A satellite antenna has to stand on the plastic lid of a robot's electronics housing. It has threads in its underside only, so it can't be screwed down from above. Design the piece between the two.

- Antenna: 58 mm across, 50 g, with two M3 threads 7 mm deep, 15 mm either side of its centre. Its lead leaves downward at the centre and needs 8 mm. It runs through an 8 mm hole in the lid to the computer inside the housing.
- Lid: four pilot holes for 2.9 × 13 mm tapping screws, 19 mm fore and aft and 26.5 mm to either side of the antenna's centre, 7.8 mm deep.
- A post stands 34 mm ahead of that centre. The lid ends 26 mm behind it; a small overhang is allowed.
- The antenna should come off with its seat, without opening the housing.
- Rain, sun and knocks from hands. Both joints are bedded in sealant.
- Twenty a year.

Two sets of screws work in opposite directions, so the antenna is fixed to the seat first, from below. A recess 40 mm across and 6 mm deep takes those screw heads and leaves a 3 mm floor. An M3 × 8 screw then has 5 mm in the antenna's thread.

The tapping screws go in from above, outside the antenna. Their centres lie √(19² + 26.5²) = 32.6 mm out, so their heads clear its 29 mm radius by nearly 1 mm, and seat and antenna lift off together. The lead still ties them to the computer, though, so as drawn they can't be taken away without opening the housing. The lead needs a coupling less than 8 mm across just under the lid, with 50 mm of slack on the computer's side, so that it can be drawn up through the lid's hole and parted. The heads sit in counterbores 3 mm deep. With the seat 9 mm high, 7 mm of screw reaches into the 7.8 mm pilots.

The outline is 60 × 62 mm with 5 mm corner chamfers. It stays 4 mm behind the post and overhangs the lid by 4 mm.

At twenty a year, sintered PA12 gives recess and counterbores without tooling. Paint protects it from the sun.

The part in CadQuery (millimetres):

```python
"""Antenna seat."""

import cadquery as cq

LEFT, RIGHT = -1, 1
SIDES = (LEFT, RIGHT)
CLEAR = {3: 3.4, 4: 4.5, 5: 5.5, 6: 6.6}  # ISO 273 medium
SEAT_SIZE = 60
SEAT_H = 9
SEAT_SCREWS = [(x, y) for x in (-19, 19) for y in (-26.5, 26.5)]
PUCK_SCREW_R = 15


seat = (
    cq.Workplane("XY")
    .box(SEAT_SIZE, SEAT_SIZE + 2, SEAT_H, centered=(True, True, False))
    .edges("|Z")
    .chamfer(5)
    .faces(">Z")
    .edges()
    .chamfer(1.5)
)
seat = (
    seat.faces(">Z")
    .workplane(origin=(0, 0, SEAT_H))
    .pushPoints(SEAT_SCREWS)
    .cboreHole(CLEAR[3], 6.2, 3)
)
seat = (
    seat.faces("<Z")
    .workplane(origin=(0, 0, 0))
    .circle(PUCK_SCREW_R + 5)
    .cutBlind(-(SEAT_H - 3))
)
seat = (
    seat.faces(">Z")
    .workplane(origin=(0, 0, SEAT_H))
    .pushPoints([(s * PUCK_SCREW_R, 0) for s in SIDES])
    .hole(CLEAR[3], 3)
)
seat = seat.faces(">Z").workplane(origin=(0, 0, SEAT_H)).hole(8, 3)

result = seat
```
